- Turns the shaft of a small multi-turn encoder, which tells a robot joint's controller which motor turn it is on. It must be right to ±1.8° of the joint.
- Encoder shaft: 4 mm, with a flat 1.5 mm from its axis, 3 mm long.
- It meshes with a PA6 wheel on the joint's centre tube: module 0.8, 20° pressure angle, 3 mm wide, teeth thinned by 0.1 mm.
- The same part serves two joint sizes: a 36-tooth wheel at 24 mm centre distance, and a 28-tooth wheel at 20.8 mm.
- Load: only the encoder's friction. Up to 45 rev/min, no lubrication.
- 6,000 a year.

Both centre distances lead to the same gear: 2 × 24 / 0.8 − 36 = 24 teeth, and 2 × 20.8 / 0.8 − 28 = 24. One mould therefore serves both joints.

Acetal runs dry against PA6, and at 6,000 a year moulding makes teeth and bore in one shot. The gear is 20.8 mm over its tips and 3 mm thick, as wide as the wheel.

Accuracy is easy here. I thin the teeth by 0.1 mm, like the wheel's, so that moulding errors cannot jam the mesh. Together that is 0.2 mm of play. On the smaller wheel's 11.2 mm pitch radius it makes 1.0° of joint angle, inside the limit.

The bore is D-shaped. Its round part is 3.91 mm, a press fit on the 4 mm shaft, and the flat stops it turning. No screw or hub is needed.

The part in CadQuery (millimetres):

```python
"""Pickup pinion."""

from math import acos, atan, cos, degrees, pi, radians, sin, sqrt, tan
import cadquery as cq

GEAR_PRESS = 0.045
FLANK = tan(radians(20))  # the pressure angle of all teeth


class Joint:
    """Dimensions common to both joint sizes."""

    module, pinion_teeth, gear_t, pickup_shaft_r, pickup_flat = 0.8, 24, 3, 2, 1.5


def polar(r, angle):
    return r * cos(radians(angle)), r * sin(radians(angle))


def tooth_gap(module, teeth, backlash, shift=0, slopes=(FLANK, FLANK)):
    """The gap between two involute teeth, centred on +x; slopes are the tangents of the pressure angles on its -y and +y side."""
    pitch_r = module * teeth / 2
    root_r, tip_r = pitch_r + shift - 1.25 * module, pitch_r + shift + 1.2 * module

    def flank(r, side):
        slope = slopes[side > 0]
        roll = acos(min(pitch_r * cos(atan(slope)) / r, 1))
        half = (pi * module / 2 + backlash - 2 * shift * slope) / (2 * pitch_r) + tan(roll) - roll - (slope - atan(slope))
        return polar(r, side * degrees(half))

    return (
        cq.Workplane("XY")
        .moveTo(*flank(root_r, 1))
        .threePointArc(flank(pitch_r + shift, 1), flank(tip_r, 1))
        .lineTo(*flank(tip_r, -1))
        .threePointArc(flank(pitch_r + shift, -1), flank(root_r, -1))
        .close()
    )


teeth = Joint.pinion_teeth
bore = Joint.pickup_shaft_r - GEAR_PRESS
flat = Joint.pickup_flat

gap = tooth_gap(Joint.module, teeth, 0.1).extrude(Joint.gear_t).val()
gaps = (
    cq.Workplane("XY")
    .polarArray(0, 180 / teeth, 360, teeth)
    .eachpoint(lambda loc: gap.moved(loc))
)

half_flat = sqrt(bore**2 - flat**2)
shaft = (
    cq.Workplane("XY")
    .moveTo(flat, half_flat)
    .threePointArc((-bore, 0), (flat, -half_flat))
    .close()
    .extrude(Joint.gear_t)
)

gear = (
    cq.Workplane("XY")
    .circle(Joint.module * (teeth / 2 + 1))
    .extrude(Joint.gear_t)
    .cut(gaps)
    .cut(shaft)
)

result = gear
```
